- Holds the fixed end of an upright cable chain on the sheet-steel roof of a moving hood.
- Datum: the roof's top face, and the chain's middle plane.
- The chain's end link is 94 mm wide. Its mounting face is upright, 20 mm behind the middle plane, with two M4 threads 40 mm apart, 46 mm above the roof.
- The roof has a cable opening, 100 mm wide, which ends 20 mm behind the middle plane. It must stay free.
- The chain arches over to the front. Chain and contents weigh about 2 kg, centred 300 mm above the roof and 180 mm in front of the middle plane, and are shaken at 1 g. Allow all of it on this piece.
- It is welded to the roof.
- 300 a year.

An angle with its foot turned away from the chain keeps the cable opening free. The upright leg stands right at the opening's edge, its face against the end link, and the 30 mm foot lies on the roof behind it.

The shaking chain sets the thickness. It gives 2 x 9.81 x 300 = 5.9 Nm at the bend. Its weight, centred 200 mm in front of the leg, adds 2 x 9.81 x 200 = 3.9 Nm, which makes 9.8 Nm. Over the full 94 mm width, 3 mm sheet has a section modulus of 141 mm³, so the stress is 70 MPa, half of the 140 MPa at which the softest DC01 yields. With 2 mm it would be 157 MPa, which is too much, and the arch would sway more.

The leg is 62 mm high, which leaves 14 mm above the two 4.5 mm holes. DC01 is laser-cut, folded once and welded to the roof along the foot.

CAD program (CadQuery, mm):

```python
"""Chain angle. Holds a chain's end on the hood; drawn from the pin of the end link that it carries.

y points up and -z to the rear. The roof's top face lies at y = -20, the chain's middle plane at z = 0.
"""

import cadquery as cq

BRACKET = 3
CHAIN_HALF_W = 47
CHAIN_PAD = 2
PITCH = 52
HEIGHT = 36
ROOF_Y = -20
SCREW_HOLE = 4.5  # M4 clearance
BEND_R = 2 * BRACKET  # outer radius

z = -HEIGHT / 2 - CHAIN_PAD

result = (
    cq.Workplane("YZ")
    .polyline([
        (PITCH - 10, z),
        (ROOF_Y, z),
        (ROOF_Y, z - 30),
        (ROOF_Y + BRACKET, z - 30),
        (ROOF_Y + BRACKET, z - BRACKET),
        (PITCH - 10, z - BRACKET),
    ])
    .close()
    .extrude(CHAIN_HALF_W, both=True)
    .edges("|X and <Y and >Z")
    .fillet(BEND_R)
    .edges(cq.selectors.NearestToPointSelector((0, ROOF_Y + BRACKET, z - BRACKET)))
    .fillet(BEND_R - BRACKET)
    .faces(">Z")
    .workplane(origin=(0, PITCH / 2, z))
    .pushPoints([(20, 0), (-20, 0)])
    .hole(SCREW_HOLE)
)
```
